A 40 mm stack of these makes the stator of a 1 kW, eight-pole servo motor, and also its outer wall. Flux alternates at 270 Hz. All positions are from the shaft axis, x across, y up.

The rotor is 45.2 mm in diameter. Twelve wound bobbins, 30 degrees apart from x, go on from the bore; each has a 6.5 mm wide window and ends 37.75 mm out, on a 0.25 mm liner. Four M5 tie screws pass at (±38.4, ±22). Two 5 mm dowels at (22, -38.4) and (-22, 38.4) centre the stack, though their distance scatters by up to 0.2 mm. A 5 mm spring pin at (-22, -38.4) must touch the sheets for earth. Screws with 12 mm washers, on a 100 mm circle at 45 degrees, must go in past the stack's corners.

Peak torque is 9.5 Nm. We need 480,000 a year.

At this number a progressive die is the obvious tool. M400-50A at 0.5 mm, sold insulated, makes 80 sheets per stack; thinner steel would lose less at 270 Hz but needs more strokes and costs more.

The 46 mm bore leaves 0.4 mm round the rotor. Teeth are straight and 6.4 wide, because a tooth tip would stop the bobbins. Slots reach 38 mm, for bobbin plus liner. The corners are cut to 43.4 mm, inside the washers at 44, which leaves a 4.4 mm yoke. It needs only 0.58 of a tooth, 3.7 mm, as the fluxes of neighbouring teeth are 120 electrical degrees apart.

One dowel has a 5.03 mm hole. The other has a slot of that width pointing at the first, with 0.25 mm each way, so scatter can't bind it but the sheet can't turn. Bore and dowel features are punched in one stroke. The spring pin's hole is a plain 5 mm. Four small rim grooves take the weld seams that join the stack.

CAD program (CadQuery, mm):

```python
"""Stator sheet."""

from math import atan2, cos, degrees, radians, sin, tan
import cadquery as cq

STACK_HALF, STACK_LOBE, LOBE_R = 43.5, 27.5, 5.8
STACK_CORNER = 33.8  # the recessed corners take an ISO 7089 M6 washer behind the flange
CLEAR = {3: 3.4, 4: 4.5, 5: 5.5}
TIE_X = 38.4
TIE_Y = 22
TIES = [(i * TIE_X, j * TIE_Y) for i, j in ((1, 1), (-1, 1), (-1, -1), (1, -1))]
LOBES = [(y, x) for x, y in TIES]  # the four lobes without a tie screw
DOWELS, EARTH_PIN = LOBES[1::2], LOBES[2]  # two dowels centre the stack, a spring pin earths it
DOWEL_D = 5
DOWEL_PUNCH = DOWEL_D + 0.03
DOWEL_FLOAT = 0.25  # each way: the second dowel stands in a slot of the sheets, which points at the first
SHEET_T, TEETH, BORE_D, TOOTH_W, SLOT_R, ROOT_R = 0.5, 12, 46, 6.4, 38, 12
TOOTH_STEP = 360 / TEETH


def polar(r, angle):
    return r * cos(radians(angle)), r * sin(radians(angle))


def spun(x, y, angle):
    c, s = polar(1, angle)
    return x * c - y * s, x * s + y * c


def all_round(quarter):
    half = quarter + [(-x, y, r) for x, y, r in reversed(quarter) if x]
    return half + [(x, -y, r) for x, y, r in reversed(half) if y]


STACK_CORNERS = all_round([
    (STACK_HALF + 1.2, 0, 95), (STACK_HALF - 1.3, 16.5, 2), (STACK_HALF, 19, 3), (STACK_HALF, STACK_LOBE, LOBE_R),
    (STACK_CORNER, STACK_LOBE, 1.5), (STACK_LOBE, STACK_CORNER, 1.5), (STACK_LOBE, STACK_HALF, LOBE_R),
    (20.5, STACK_HALF, 1), (19, STACK_HALF - 0.8, 1), (17.5, STACK_HALF, 1)])


def slot_corners(k):
    """The open slot between tooth k and the next."""
    side = [(BORE_D / 2 - 2, TOOTH_W / 2, 0.3), (SLOT_R, TOOTH_W / 2, 0.3)]
    root = (*polar(SLOT_R / cos(radians(TOOTH_STEP / 2)), TOOTH_STEP / 2), ROOT_R)
    other = [(*spun(x, -y, TOOTH_STEP), r) for x, y, r in reversed(side)]
    return [(*spun(x, y, k * TOOTH_STEP), r) for x, y, r in (*side, root, *other)]


def corner_arcs(corners):
    """Start, middle and end of the arc at each corner."""
    points, arcs = [cq.Vector(x, y, 0) for x, y, _ in corners], []
    for k, p in enumerate(points):
        r = corners[k][2]
        a, b = (points[k - 1] - p).normalized(), (points[(k + 1) % len(points)] - p).normalized()
        half = a.getAngle(b) / 2
        arcs.append((p + a * (r / tan(half)), p + (a + b).normalized() * (r / sin(half) - r), p + b * (r / tan(half))))
    return arcs


def outline(corners):
    arcs = corner_arcs(corners)
    last = arcs[-1][-1]
    wire = cq.Workplane("XY").moveTo(last.x, last.y)
    for start, middle, end in arcs:
        wire = wire.lineTo(start.x, start.y).threePointArc((middle.x, middle.y), (end.x, end.y))
    return wire.close()


# M400-50A electrical steel, insulated on both faces as sold
sheet = outline(STACK_CORNERS).extrude(SHEET_T).faces(">Z").workplane(origin=(0, 0, 0)).hole(BORE_D)
for k in range(TEETH):
    sheet = sheet.cut(outline(slot_corners(k)).extrude(SHEET_T))
sheet = (
    sheet
    .pushPoints(TIES).hole(CLEAR[5])
    .pushPoints([DOWELS[0]]).hole(DOWEL_PUNCH)
    .pushPoints([EARTH_PIN]).hole(DOWEL_D)
    .pushPoints([DOWELS[1]])
    .slot2D(DOWEL_PUNCH + 2 * DOWEL_FLOAT, DOWEL_PUNCH, degrees(atan2(DOWELS[1][1], DOWELS[1][0])))
    .cutBlind(-SHEET_T)
)

result = sheet
```
